Where a telescoping robot arm's inner tube leaves the outer one, it needs a bearing. The outer tube's bore is 47.6 mm; distances run up from its lower end. The inner tube is 25.4 mm square, centred 5 mm to one side of the bore's axis. On the other side a chain runs round an idler at 44.4 mm, whose carrier is 42 mm long and may be shifted 7 mm down or 1 mm up. A 12.5 mm tool hole enters at the idler's height from the inner tube's side. At full reach the inner tube presses sideways with about 100 N at peak. A rubber buffer 46 mm across lands on the guide's upper face, at 79 mm, with up to 500 N. It runs dry, indoors. Two a year.

An off-centre square way inside a round plug, half cut open for a chain, is awkward to machine and easy to print. At two a year no mould pays, and PA12 slides without grease.

The plug is 47.2 mm across, leaving 0.2 mm all round for glue. The way is 25.9 mm square: 0.25 mm of play per side. Its 79 mm length limits the tube's tilt and brings the top to the buffer. Even if only 20 mm of length bears, 100 / (25.4 × 20) = 0.2 MPa.

The idler's carrier can come down to 44.4 − 21 − 7 = 16.4 mm. The chain side is therefore cut away from 15.4 mm upward. Below that the ring is closed and holds the tube on all four sides; above, it holds three. Walls thin to 1.5 mm at two corners, but the bore backs them. A 12.5 mm hole continues the tool's way.

The part in CadQuery (millimetres):

```python
"""Nose guide."""

import cadquery as cq

TUBE = 25.4
CHAIN_25 = dict(size="25", kg_per_m=0.14, pitch=6.35, roller=3.3, inside=3.2, wide=7.9, plate=5.8, waist=5.8, tooth=2.8, hub=12.7)  # ANSI 25
SHOULDER_Z = 1226
ARM_D = 50.8
ARM_WALL = 1.6
ARM_LOW = 191
ARM_BORE = ARM_D - 2 * ARM_WALL
INNER_OFFSET = 5
INNER_TEETH = 12
INNER_LINKS = 324
IDLER_Z = SHOULDER_Z - (INNER_LINKS - INNER_TEETH) * CHAIN_25["pitch"] / 2
ACCESS_D = 12.5
CARRIER_L = 42
CARRIER_SLIDE = (-7, 1)
NOSE_TOP = 270


def bore(body, plane, spots, d, depth):
    """Holes that go down from a plane into the open part."""
    return body.cut(cq.Workplane(plane).pushPoints(spots).circle(d / 2).extrude(-depth))


def plug(length, play, square):
    """A plug for the arm's bore, with a square way through it."""
    return (
        cq.Workplane("XY")
        .circle((ARM_BORE - play) / 2)
        .moveTo(0, INNER_OFFSET)
        .rect(square, square)
        .extrude(length)
        .faces("<Z or >Z")
        .edges()
        .chamfer(0.3)
    )


idler, square = IDLER_Z - ARM_LOW, TUBE + 0.5
guide = plug(NOSE_TOP - ARM_LOW, 0.4, square)
room = (  # room for the idler, its carrier and its chain
    cq.Workplane("XY")
    .box(ARM_D, ARM_D, NOSE_TOP, centered=(True, False, False))
    .translate((0, INNER_OFFSET - square / 2 + 1 - ARM_D, idler - CARRIER_L / 2 + CARRIER_SLIDE[0] - 1))
)
guide = guide.cut(room)
guide = bore(guide, "XZ", [(0, idler)], ACCESS_D, ARM_D)

result = guide
```
